- Seat for one of the four air springs that carry the granite of a die bonder. It joins the spring to a hollow steel bearer.
- Datum: the spring's axis on the bearer's top face; x along the bearer, y outward, z up.
- Bearer: 160 mm wide, from y -75 to y 85, with 5 mm walls and corners of 7.5 mm radius. It is closed, so nothing can be held from inside.
- Spring: foot 160 x 160 mm and 10 mm thick, with two 9 mm holes at diagonally opposite corners, 66 mm from the axis in x and in y.
- Load: up to 5.8 kN down, the spring's full thrust at 5.5 bar.
- Room: other parts on the bearer begin 110 mm from the axis along x.
- The spring must come off for replacement.
- 48 a year, in a dry cleanroom.

The bearer's 5 mm wall would give an M8 screw only four turns. A welded plate gives it more.

It is laser cut from 12 mm S235, 170 x 170 mm, with two M8 through threads at opposite corners, to match the spring's foot. An M8 x 20 screw passes the spring's 10 mm foot and takes 10 mm of thread, eight turns, and still ends 2 mm above the bearer. The bearer needs no holes.

The plate reaches over both side walls of the bearer, so the load goes into them and not into the top wall alone. Its outer edge is flush with the bearer, where the rounded corner leaves a groove for the weld; the inner edge overhangs by 10 mm. The spring's foot stays 5 mm inside the plate's edge all round, clear of the weld.

The model, in build123d:

```python
"""Isolator pad. z = 0 is its top face, 12 mm above the bearer's."""

from build123d import *

UP = (0, 0, 1)
DOWN = (0, 0, -1)
REAR = (1, 0, 0)
LEFT = (0, 1, 0)


def pm(half, middle=0):
    return (middle - half, middle + half)


def level(points, z):
    return [(p[0], p[1], z) for p in points]


PAD_T = 12
ISOLATOR_SCREWS = [(k, k, 10) for k in pm(66)]
CUT = Mode.SUBTRACT


def span(size):
    return tuple(sorted(size)) if isinstance(size, tuple) else pm(size / 2)


def sketch_plane(along, at):
    return {"x": (Plane.YZ.offset(at), REAR), "y": (Plane.XZ.offset(-at), LEFT), "z": (Plane.XY.offset(at), UP)}[along]


def draw(sketch, corners):
    """Sketches an outline; a corner's third number is its radius."""
    Polygon(*[c[:2] for c in corners], align=None)
    for c in corners:
        if len(c) > 2 and c[2] > 0:
            fillet(sketch.vertices().sort_by_distance((c[0], c[1], 0))[0], c[2])


def prism(corners, size, along="z", mode=Mode.ADD):
    """Extrudes an outline."""
    start, end = span(size)
    plane, way = sketch_plane(along, start)
    with BuildSketch(plane) as outline:
        draw(outline, corners)
    extrude(outline.sketch, end - start, dir=way, mode=mode)


def pad(x, y, z, r=0, along="z", mode=Mode.ADD):
    """Extrudes a rectangle with corners of radius r."""
    sizes = {"x": x, "y": y, "z": z}
    length = sizes.pop(along)
    (u0, u1), (v0, v1) = map(span, sizes.values())
    prism([(u0, v0, r), (u1, v0, r), (u1, v1, r), (u0, v1, r)], length, along, mode)


def bosses(d, points, length, way=UP, mode=Mode.ADD):
    with Locations(*[Plane(p, z_dir=way).location for p in points]):
        Cylinder(d / 2, length, align=(Align.CENTER, Align.CENTER, Align.MIN), mode=mode)


def holes(d, points, depth, way=DOWN):
    bosses(d, points, depth, way, CUT)


with BuildPart() as part:
    pad(170, 170, (-PAD_T, 0), 8)
    holes(8, level(ISOLATOR_SCREWS, 0), PAD_T)

result = part.part
```
